We need a shelf for the right side of a driverless pallet truck's frame. It does two jobs: it carries the 22 kg battery, and it anchors one link of the lift.

Coordinates: x forward from the rear wall's outer face, y outward from the centreline.
- Shelf top: 300 mm above the floor.
- Neighbours to join: rear wall at x = 8; frame web at y = 175; side plate at y = 382, from x = 8 to 188; then the hood's bracket, whose inner face runs from (234, 376) to (264, 374).
- Battery: x = 16 to 294, y = 180 to 335 with its foot; two M8 screws from above at (284, 215) and (284, 300).
- Link lug: under the shelf at (208, 255), 60 x 25 mm. It pushes up with 6 kN in every full lift.

Cables come down ahead of x = 308. 200 a year.

The battery's 216 N is minor; the link's 6 kN upward push decides the plate. It acts 80 mm from the web and 20 mm ahead of the side plate's front edge, so I count on the web alone. About 190 mm of plate length shares 6,000 × 80 = 480 N m. At 10 mm thick that is 480,000 / (190 × 10² / 6) = 150 MPa, within mild steel's 235. The welds to rear wall and side plate bring it down further, as they must, since the push comes back in every lift and the web's weld has to last.

The shelf is one flat laser-cut plate. Its edges follow the neighbours: straight along web, rear wall and side plate, then stepped in and slanted along the hood's bracket, so each joint closes for welding. The front corner is cut off at an angle. The plate ends at x = 296, just past the battery's foot and 12 mm behind the cables.

Two M8 threads are tapped straight into the plate. Ten millimetres give 1.25 diameters of thread, so no nuts are needed below.

CAD program (OpenSCAD, mm):

```openscad
/* Battery shelf, on the truck's right side: the brief's outward y is negative here. z = 0 is the plate's underside, 290 above the floor. */

$fn = 96;

HALF_W = 390;
SEAM_X = 190;
SEAM_GAP = 2;
HOOD_T = 3.6;
HOOD_DRAFT = 3;
WALL_T = 8;
SIDE_T = 8;
PLATE_T = 10;
HOUSING_X = SEAM_X - SEAM_GAP;
WEB_IN = 165;
WEB_OUT = WEB_IN + PLATE_T;
SHELF_FRONT = 296;
BATTERY_SCREWS = [[284, -215], [284, -300]];

// Round holes in the sketch.
module holes(d, places) {
    for (p = places)
        translate(p) circle(d = d);
}

// A point at a depth inside the hood, whose sides draw in toward the front.
function hood_place(x, depth) = [
    SEAM_X + (x - SEAM_X) * cos(HOOD_DRAFT) - depth * sin(HOOD_DRAFT),
    HALF_W - (x - SEAM_X) * sin(HOOD_DRAFT) - depth * cos(HOOD_DRAFT)
];

inner = HALF_W - SIDE_T;

module plate() {
    linear_extrude(PLATE_T)
        difference() {
            mirror([0, 1])
                polygon([
                    [WALL_T, WEB_OUT],
                    [SHELF_FRONT, WEB_OUT],
                    [SHELF_FRONT, inner - 40],
                    hood_place(SHELF_FRONT - 30, HOOD_T + SIDE_T),
                    hood_place(SEAM_X, HOOD_T + SIDE_T),
                    [HOUSING_X, inner],
                    [WALL_T, inner]
                ]);
            holes(8, BATTERY_SCREWS);
        }
}

plate();
```
